Design the beam that carries a pair of rotors on the front of a folding drone. One design should serve left and right. Datum: the fold pivot, with x outward along the arm.

It turns between two plates 17 mm apart, with a 0.5 mm slip washer above and below. Upright bushes are bonded in at x = 0 and x = -67. They are 9.95 mm in diameter with an 8.95 mm foot, and their shoulder must rest on the arm's lower side. A motor mount with a 16.3 mm square bore is bonded over x = 160 to 190. The rotors' axis is at x = 218, and they lift up to 33.5 N. Two 3.6 mm motor cables enter from the side between x = 20 and 50, on the left or the right depending on the arm, and run inside to the tip.

Every gram costs flight time. It will be knocked about in the field; 200 a year.

The plates and washers leave 16 mm of height, and the cables want a hollow beam. A 16 mm square tube with 1 mm walls does both, sawn to 265 mm. I choose 7075-T6 for its strength against knocks.

At the pivot, 33.5 N x 218 mm = 7.3 N m meets the bush holes. About 1,090 mm⁴ remains there, so the stress is 7,300 x 8/1,090 = 54 MPa, far below what the alloy holds.

That margin pays for lightening. Four slots of 33 x 9 mm in each of the four faces remove about 13 g. Beside the first ones outside the pivot the stress rises to roughly 70 MPa, as the corners left also carry the shear. It is highest beside those between the bushes, where the shear is 7,300/67 = 109 N. Each corner takes 27 N on a 12 mm lever, which its section modulus of about 2.55 mm³ turns into 128 MPa; the bending of the whole arm adds 16 MPa. That makes roughly 145 MPa, under a third of the alloy's yield strength. The first one outside the pivot, from 19.5 to 52.5 mm, is also the cables' way in; since both sides have it, one piece serves left and right. The last slot ends at 142.5 mm and leaves the bonded length whole.

The bush holes are 10 mm in the upper wall and 9 mm in the lower, which makes the seat for the shoulder.

The part in OpenSCAD (millimetres):

```openscad
// Front arm.

$fn = 96;

FRONT_TAIL = 67;
ARM_SIDE = 16;
ARM_WALL = 1;
ARM_CORNER = 1.5;
ARM_END = 190;
TAIL_END = 8;
ARM_SLOT_L = 33;
ARM_SLOT_W = 9;
ARM_SLOTS = [36, 81, 126];
BUSH_SEAT = 10;
BUSH_FOOT_SEAT = 9;

// Middles of the lightening slots, which are the same in all four faces.
function arm_slots(tail) = concat([-tail / 2], ARM_SLOTS);

module rounded_square(side, r) {
    offset(r = r) square(side - 2 * r, center = true);
}

module slot(length, width) {
    hull()
        for (side = [-1, 1])
            translate([side * (length - width) / 2, 0]) circle(d = width);
}

module arm(tail) {
    difference() {
        translate([-tail - TAIL_END, 0, 0])
            rotate([90, 0, 90])
                linear_extrude(tail + TAIL_END + ARM_END)
                    difference() {
                        rounded_square(ARM_SIDE, ARM_CORNER);
                        rounded_square(ARM_SIDE - 2 * ARM_WALL, ARM_CORNER - ARM_WALL);
                    }

        for (angle = [0, 90])
            rotate([angle, 0, 0])
                linear_extrude(2 * ARM_SIDE, center = true)
                    for (x = arm_slots(tail))
                        translate([x, 0]) slot(ARM_SLOT_L, ARM_SLOT_W);

        for (x = [0, -tail])
            translate([x, 0, 0]) {
                cylinder(d = BUSH_FOOT_SEAT, h = 2 * ARM_SIDE, center = true);
                cylinder(d = BUSH_SEAT, h = ARM_SIDE);
            }
    }
}

arm(FRONT_TAIL);
```
